We need the inner side panel of a lift-off hood over motor and electronics. It must also let the cooling air out.

Datum is the panel's lower front corner. The hood's folded skin, 1.5 mm thick with 3 mm outer bend radii, sets the profile: 222 mm high at the front, level to x 721, then sloping down to 157 mm at x 795. The panel closes the skin's edge. Two M5 screws hold the hood to the pod at x 195 and 405, 9 mm up.

A fan on the opposite side, at x 324, blows in up to 290 m³/h. The motor controller stands at the front, out to x 55 and centred 84 mm up, and needs that air. The outlet is covered from outside by a 127 mm square mesh and a louvre plate, held by four M4 screws on a 113.3 mm square. Rain and dust; 300 a year.

The skin fixes the outline, so the real choice is where the air leaves. I centre the outlet at x 120, 118 mm up, close to the controller and 204 mm ahead of the fan. Air entering at the fan then has to travel forward to the controller's end of the hood before it gets out.

The opening is 98 x 115 mm with 6 mm corners, which leaves about 5 mm of metal beside the screw holes. At the fan's full flow the air would leave at 0.081 / 0.0113 = 7 m/s; mesh and louvres will lower the flow.

The panel is flat, laser-cut from 1.5 mm S355. It matches the skin's thickness for welding, and the higher yield resists dents better than mild steel. The two upper rear corners have 3 mm radii to follow the skin's bends. Four 6 mm holes take the pilots of M4 weld nuts, and two 5.5 mm holes clear the hood's screws.

The model, in OpenSCAD:

```openscad
// Hood inner side.
//
// x and z are the whole vehicle's: the panel's lower front corner, the brief's datum, lies at x = -60, z = 508.

$fn = 96;

CLEAR_M5 = 5.5;  // clearance hole
NUT_HOLE_M4 = 6;  // takes a weld nut's pilot
SHEET = 1.5;  // covers
POD_REAR = 735;
POD_TOP = 730;
TAIL_X = 661;
TAIL_Z = 665;
SEAM_Z = 507;
SEAM_X = -61;
HOOD_SCREW_Z = 517;
HOOD_SCREWS = [for (x = [135, 345]) [x, HOOD_SCREW_Z]];
FAN = 127;
FAN_HOLES = 113.3;
OUTLET = [60, 626];
LOUVRE_L = 98;
OUTLET_SCREWS = [for (sx = [-1, 1], sz = [-1, 1]) OUTLET + [sx, sz] * FAN_HOLES / 2];

eps = 1;

// Round holes, to be cut from a profile.
module holes(d, spots) {
    for (p = spots) translate(p) circle(d = d);
}

module rounded_rectangle(size, r) {
    offset(r = r) square(size - 2 * [r, r], center = true);
}

// Only the two tail corners are rounded; the seam edges are trimmed square.
module hood_outline() {
    r = 2 * SHEET;
    front = SEAM_X + 1;
    bottom = SEAM_Z + 1;
    intersection() {
        offset(r = r) offset(delta = -r)
            polygon([
                [front - 2 * r, POD_TOP],
                [TAIL_X, POD_TOP],
                [POD_REAR, TAIL_Z],
                [POD_REAR, bottom - 2 * r],
                [front - 2 * r, bottom - 2 * r]
            ]);
        translate([front, bottom])
            square([POD_REAR - front + eps, POD_TOP - bottom + eps]);
    }
}

module hood_side_outline() {
    difference() {
        hood_outline();
        holes(CLEAR_M5, HOOD_SCREWS);
    }
}

rotate([90, 0, 0])
    linear_extrude(height = SHEET, center = true)
        difference() {
            hood_side_outline();
            // the cooling air leaves past the motor controller, through a mesh and louvres
            translate(OUTLET) rounded_rectangle([LOUVRE_L, FAN - 12], 6);
            holes(NUT_HOLE_M4, OUTLET_SCREWS);
        }
```
